Two balls wave above a cat toy, each on a springy stalk. Design the stalk. Datum: floor of the cup it stands in, on the cup's axis.

- The cup's bore is 9.1 mm at the floor and 9.2 mm at its top, 6.9 mm up.
- A 2.6 mm screw with a 4.9 mm head holds the stalk's foot to the floor. Screw and driver come down along the axis.
- The ball's collar starts 50 mm up, with an 8.7 mm bore. Inside the ball a level pin, 3.2 mm across, crosses the axis 57 mm up.
- The ball is hollow, 16.8 mm across inside and centred 61 mm up. It closes round the stalk from the sides in two halves, each with half the pin.
- The stalk bends 60° any way under a paw and stands up again.
- The ball must stay attached under a 50 N upward pull. The stalk may be spoilt by it.
- Saliva and chewing.
- 200,000 a year.

A coil bends any way and leaves its middle open for the driver. I wind it from hard stainless wire, 0.6 mm thick, 8.4 mm outside and 7.2 mm inside, so the 4.9 mm screw head passes.

Fourteen open turns at 3.5 mm pitch do the bending. About twelve are free between cup and collar. At 60° the wire sees roughly 340 MPa at the cup, far below what hard 301 bears. Two close turns steady the foot, and six fill the collar.

The foot ends in a flat 270° eye, 2.8 mm inside and 4.0 mm outside, which the screw's head covers. The top ends in an upright loop of one and a half turns, 3.5 mm inside, for the pin. It stands at the coil's side, clear of the driver.

A 50 N pull will draw the coil out for good. Whether eye and loop hold must be tested.

The part in CadQuery (millimetres):

```python
"""Antenna spring. Right-handed, open-wound between close-wound ends. The loop stands at the coil's side, so that screw and driver pass down the middle. The origin is on the coil's axis at the centre of the foot's wire, 0.3 mm above the cup's floor."""

from math import cos, radians, sin

import cadquery as cq

WIRE, COIL_D, OPEN_PITCH, OPEN_TURNS = 0.6, 8.4, 3.5, 14
CLOSE_PITCH, FOOT_TURNS, HEAD_TURNS = 0.7, 2, 6
COILS = [(FOOT_TURNS, CLOSE_PITCH), (OPEN_TURNS, OPEN_PITCH), (HEAD_TURNS, CLOSE_PITCH)]
COIL_R = (COIL_D - WIRE) / 2
FOOT_EYE_R, FOOT_EYE_SWEEP, LOOP_R, LOOP_TURNS = 1.7, 270, 2.05, 1.5  # a flat eye under a screw's head, an upright loop round the ball's pin

on_arc = lambda r, degrees, x=0, z=0: cq.Vector(x + r * cos(radians(degrees)), r * sin(radians(degrees)), z)
step, points, z = 30, [], 0
points += [on_arc(FOOT_EYE_R, a) for a in range(180 - FOOT_EYE_SWEEP, 180, step)]
points += [on_arc((COIL_R + FOOT_EYE_R) / 2, a, (COIL_R - FOOT_EYE_R) / 2) for a in range(180, 360, step)]
for turns, pitch in COILS:
    points += [on_arc(COIL_R, a, z=z + pitch * a / 360) for a in range(0, 360 * turns, step)]
    z += turns * pitch
points += [
    cq.Vector(COIL_R + CLOSE_PITCH * a / 360, LOOP_R * sin(radians(a)), z + LOOP_R - LOOP_R * cos(radians(a)))
    for a in range(0, int(360 * LOOP_TURNS) + 1, step)
]
coil, lengths = cq.Edge.makeSpline(points), len(points) * step // 360
cuts = [coil.paramAt(k / lengths) for k in range(lengths + 1)]
path = cq.Wire.assembleEdges([coil.trim(start, end) for start, end in zip(cuts, cuts[1:])])
spring = (
    cq.Workplane(cq.Plane(origin=coil.positionAt(0), normal=coil.tangentAt(0)))
    .circle(WIRE / 2)
    .sweep(path, transition="transformed")
)

result = spring
```
